A motor's pinion drives this wheel, which sits on the end of a gearbox's second shaft at about 410 rpm. Distances are from the bearing face that it is pressed against.

- Pinion: 21 teeth, normal module 1, pressure angle 20°, 20° right-hand helix, shift +0.5, from -3 to +15 mm, axis 49.484 mm away.
- Shaft: 15.03 mm seat with a slip-fit pilot, 5 x 5 x 16 key from 2 to 18 mm, standing 2 mm proud. The shaft ends at 19.5 mm; a 24 mm washer and end screw must clamp the wheel, not the shaft.
- Chamber radius: 42 mm up to 15 mm out, then 31 mm.
- Torque 35 Nm at peaks, both ways.
- Oil splash; no tooth grinding after hardening.
- Quantity: 3,000 a year.

The centre distance fixes 72 teeth, with a left-hand helix and a shift of -0.5. The tip diameter is 77.6 mm, so 3 mm remains to the chamber wall.

The tooth force at 35 Nm is only about 910 N, and a 12 mm face is enough. The key needs more length than that. At the bore, 35 Nm is 4,670 N; on the 16 mm key's 11 mm of straight flank, 2 mm high, that makes 212 MPa. A key kept within 12 mm would see about 333 MPa. The hub is therefore 20 mm long and 28 mm across, with 4.2 mm of wall over the keyway. It also stands 0.5 mm past the shaft's end, so the washer clamps it.

The rim sits flush with the bearing end, which keeps it in the wide part of the chamber. The wheel is hobbed from 16MnCr5, broached and carburised, and its bore is ground to 15 mm for the press fit.

CAD program (build123d, mm):

```python
"""First wheel. z = 0 is the middle of the rim: the bearing face is at z = -6, and the shaft's end lies toward +Z."""

from math import acos, atan, cos, degrees, pi, radians, sin, tan
from build123d import *

MIN_Z = (Align.CENTER, Align.CENTER, Align.MIN)
CORNER = 0.8
FIRST_WHEEL = dict(module=1, teeth=72, shift=-0.5, helix=-20, width=12)
PRESSURE_ANGLE, BACKLASH = 20, 0.08  # backlash: taken off each tooth


def pitch_radius(gear):
    return gear["module"] * gear["teeth"] / cos(radians(gear["helix"])) / 2


def tip_radius(gear):
    return pitch_radius(gear) + gear["module"] * (1 + gear["shift"])


LONG_KEY5 = (5, 5, 16, 3, 2.3)
FIRST_HUB = (28, 20)
TAIL_SEAT = 15


def polar(radius, angle):
    return radius * cos(angle), radius * sin(angle)


def turned(profile, radius=0):
    """The solid of a closed profile of (radius, z) about Z."""
    with BuildPart(mode=Mode.PRIVATE) as part:
        with BuildSketch(Plane.XZ) as sketch:
            Polygon(*profile, align=None)
            if radius:
                fillet(sketch.vertices().filter_by(lambda v: v.X > 0), radius)
        revolve(axis=Axis.Z)
    return part.part


def hub_keyway(bore, key):
    return Pos(0, -key[0] / 2, -50) * Solid.make_box(bore / 2 + key[4], key[0], 100)


def helical_teeth(gear):
    """An involute helical gear about z = 0, where a tooth points along +X."""
    module, teeth, helix = gear["module"], gear["teeth"], radians(gear["helix"])
    pitch, tip = pitch_radius(gear), tip_radius(gear)
    root, pressure = tip - 2.25 * module, atan(tan(radians(PRESSURE_ANGLE)) / cos(helix))
    base = pitch * cos(pressure)
    at_pitch = (pi / 2 + 2 * gear["shift"] * tan(radians(PRESSURE_ANGLE))) / teeth - BACKLASH / 2 / pitch

    def half_tooth(r):
        roll = acos(min(base / r, 1))
        return at_pitch + tan(pressure) - pressure - tan(roll) + roll

    low = root + 0.3 * module
    flank = [(root, half_tooth(low) + 0.22 * module / root)] + [(r, half_tooth(r)) for r in (low + (tip - low) * k / 4 for k in range(5))]
    twist = gear["width"] * tan(helix) / pitch
    with BuildLine(mode=Mode.PRIVATE) as tooth:
        rising = Spline([polar(r, -a) for r, a in flank])
        falling = Spline([polar(r, a) for r, a in flank])
        ThreePointArc(rising @ 1, (tip, 0), falling @ 1)
        Line(falling @ 0, polar(root, 2 * pi / teeth - flank[0][1]))
    edges = [edge.rotate(Axis.Z, 360 * k / teeth - degrees(twist) / 2) for k in range(teeth) for edge in tooth.edges()]
    face = Pos(0, 0, -gear["width"] / 2) * Face(Wire(edges))
    return Solid.extrude_linear_with_rotation(face, (0, 0, -gear["width"] / 2), (0, 0, gear["width"]), degrees(twist))


def keyed_bore(bore, key, start, end):
    """A hub's bore with its two chamfers, and its keyway."""
    r = bore / 2
    return [turned([(0, start), (r + CORNER, start), (r, start + CORNER), (r, end - CORNER), (r + CORNER, end), (0, end)]), hub_keyway(bore, key)]


start = -FIRST_WHEEL["width"] / 2
with BuildPart() as part:
    add(helical_teeth(FIRST_WHEEL))
    Cylinder(FIRST_HUB[0] / 2, start + FIRST_HUB[1], align=MIN_Z)
    add(keyed_bore(TAIL_SEAT, LONG_KEY5, start, start + FIRST_HUB[1]), mode=Mode.SUBTRACT)

result = part.part
```
